Design the pinion that turns the robot's turret.

It drives a ring gear with 108 outer teeth of module 4, 20° pressure angle, induction-hardened. The hydraulic motor gives 340 N m, and the turret needs at least 1.8 kN m. You may choose the number of teeth; the motor will be placed to suit.

The motor's shaft is 32 mm in diameter and 33 mm long above its shoulder. Its key is 10 mm wide and 29 mm long, and stands 3 mm proud; the shaft's end is tapped M10. The ring's teeth run from 1.6 mm below that shoulder to 42 mm above it.

The turret starts, stops and reverses all day under load, in dust, with grease on the teeth. 150 a year.

1,800 / 340 asks for a ratio of at least 5.3, which allows 20 teeth at most. I take 18. That gives 6:1 and 2.04 kN m, and stays just above the 17 teeth where a 20° tooth starts to be undercut. The root circle is 62 mm, which leaves 11 mm of steel outside the keyway's corners.

The width is 34 mm, all of it in mesh. It is 1 mm more than the shaft's length, so a cap on the end screw clamps the pinion and not the shaft.

The tooth force is 340 / 0.036 = 9.4 kN. By Lewis that is 9,440 / (34 × 4 × 0.309) = 225 MPa at the root, which has a 2 mm fillet. Constant reversing wears the flanks, so the gear is hobbed from 16MnCr5 and case-hardened, and the bore is ground afterwards. Teeth are 0.3 mm thin for backlash.

The key is the weak spot: 21 kN on 29 × 3 mm is 244 MPa, to be tested.

CAD program (CadQuery, mm):

```python
"""Slew pinion."""

import math
import cadquery as cq

SLEW_MODULE = 4
PINION_TEETH = 18
BACKLASH = 0.3
PINION_W = 34
PINION_BORE = 32


def polar(radius, angle):
    return radius * math.cos(math.radians(angle)), radius * math.sin(math.radians(angle))


def gear(teeth, width):
    """An involute wheel of the slew module, with a tooth on +X."""
    pitch_r = SLEW_MODULE * teeth / 2
    base_r, root_r, tip_r = pitch_r * math.cos(math.radians(20)), pitch_r - 1.25 * SLEW_MODULE, pitch_r + SLEW_MODULE
    involute = lambda r: math.sqrt(max((r / base_r) ** 2 - 1, 0)) - math.acos(min(base_r / r, 1))
    half = lambda r: math.degrees((math.pi * SLEW_MODULE / 2 - BACKLASH) / (2 * pitch_r) + involute(pitch_r) - involute(r))
    start_r = max(base_r, root_r)
    radii = [start_r + (tip_r - start_r) * f for f in (0, 0.15, 0.4, 0.7, 1)]
    flanks = [[polar(r, side * half(r)) for r in radii] for side in (-1, 1)]
    tooth = (
        cq.Workplane("XY")
        .moveTo(*polar(root_r - 2, -half(start_r)))
        .lineTo(*flanks[0][0])
        .spline(flanks[0][1:], includeCurrent=True)
        .threePointArc((tip_r, 0), flanks[1][-1])
        .spline(flanks[1][-2::-1], includeCurrent=True)
        .lineTo(*polar(root_r - 2, half(start_r)))
        .close()
        .extrude(width)
    )
    all_teeth = (
        cq.Workplane("XY")
        .polarArray(0, 0, 360, teeth)
        .eachpoint(lambda loc: tooth.val().moved(loc), combine=False)
    )
    return (
        cq.Workplane("XY")
        .circle(root_r)
        .extrude(width)
        .union(all_teeth)
        .edges("|Z")
        .filter(lambda e: abs(math.hypot(e.Center().x, e.Center().y) - root_r) < 0.01)
        .fillet(SLEW_MODULE / 2)
    )


KEY_W, KEY_RISE = 10, 3.3  # DIN 6885 for a 32 or 38 shaft


def make_slew_pinion():
    bore = cq.Workplane("XY").circle(PINION_BORE / 2).extrude(PINION_W)
    keyway = cq.Workplane("XY").box(PINION_BORE / 2 + KEY_RISE, KEY_W, PINION_W, centered=(False, True, False))
    return gear(PINION_TEETH, PINION_W).cut(bore.union(keyway))


result = make_slew_pinion()
```
